Yarn ends wait on upright posts, each gripped between a fixed head and a sliding jaw; we need the jaw. It slides on a 7 mm stem. From the post's 18 mm top, the head's flat underside is 20 mm up and 16 mm across. A spring of 0.8 mm wire, 15 mm outside, fills the lowest 14 mm and pushes the jaw up with 2.2 N. A robot draws 0.6 mm yarn sideways into the closed joint and should need less than 2 N for it. The jaw should open by no more than 2 mm, must not jam when yarn pushes on one side only, and must not fray the yarn. One machine has 14, which makes 70 a year.

Yarn has to open the jaw by itself, so the top face slopes down by 10° from a flat land to the rim. At a friction of 0.2 it enters with about 2.2 × (0.18 + 2 × 0.2) = 1.3 N. The rim is 17 mm across, a little wider than the head, so a yarn that slides down the head lands on the slope. The flat land, 9.6 mm across, does the gripping.

One-sided pushing would tilt a thin ring and jam it. A sleeve 10 mm across therefore runs down inside the spring, which gives an 18 mm guide on a 7 mm stem with 0.1 mm of play. The sleeve ends 2 mm above the post and so is the stop as well. A 13 mm step centres the spring.

It is turned from 303 stainless, which cuts freely and doesn't rust, and parted off. The gripping face is polished for the yarn.

The part in build123d (millimetres):

```python
"""Post collar. z = 0 is its face on the spring, 14 mm above the post's top when the jaw is closed."""

import math
from build123d import *

LEAD = 0.5
POST_SPRING = 14
POST_COLLAR = 6
POST_STEM = 7
COLLAR_D, COLLAR_LAND, COLLAR_LEAD, COLLAR_SLEEVE, COLLAR_TRAVEL = 17, 9.6, 10, 10, 2  # the flat that grips, and the degrees of the lead-in round it


def chamfered(profile):
    """A lathe profile's corners (r, z); a third number is a chamfer there."""
    out = []
    for before, here, after in zip(profile[-1:] + profile, profile, profile[1:] + profile[:1]):
        toward = lambda p: tuple(h + (q - h) * here[2] / math.dist(p[:2], here[:2]) for h, q in zip(here[:2], p))
        out += [toward(before), toward(after)] if len(here) > 2 else [here]
    return out


def outline(points):
    """A polygon; a third number rounds that corner."""
    with BuildSketch() as sketch:
        corners = [p[:2] for p in points]
        turn = sum(a[0] * b[1] - b[0] * a[1] for a, b in zip(corners, corners[1:] + corners[:1]))
        Polygon(*(corners if turn > 0 else corners[::-1]), align=None)
        for x, y, radius in (p for p in points if len(p) > 2):
            fillet(sketch.vertices().sort_by_distance((x, y, 0))[0], radius)
    return sketch.sketch


def revolved(profile, mode=Mode.ADD, on=Plane.XZ):
    """Revolves a lathe profile about the plane's y axis."""
    revolve(on * outline(chamfered(list(profile))), Axis(on.origin, on.y_dir), mode=mode)


POST_COIL = {"wire": 0.8, "outer": 15, "active_coils": 5, "free_length": 23, "fitted_length": POST_SPRING, "ends": "closed"}  # 2.2 N
COLLAR_SPIGOT = POST_COIL["outer"] / 2 - POST_COIL["wire"] - 0.2  # centres the spring
COLLAR_RIM = POST_COLLAR - (COLLAR_D - COLLAR_LAND) / 2 * math.tan(math.radians(COLLAR_LEAD))
COLLAR_PROFILE = [(POST_STEM / 2 + 0.05, COLLAR_TRAVEL - POST_SPRING), (COLLAR_SLEEVE / 2, COLLAR_TRAVEL - POST_SPRING, 0.3), (COLLAR_SLEEVE / 2, -2), (COLLAR_SPIGOT, -2, LEAD), (COLLAR_SPIGOT, 0),
                  (COLLAR_D / 2, 0, LEAD), (COLLAR_D / 2, COLLAR_RIM, 0.3), (COLLAR_LAND / 2, POST_COLLAR), (POST_STEM / 2 + 0.05, POST_COLLAR)]

with BuildPart() as collar:
    revolved(COLLAR_PROFILE)

result = collar.part
```
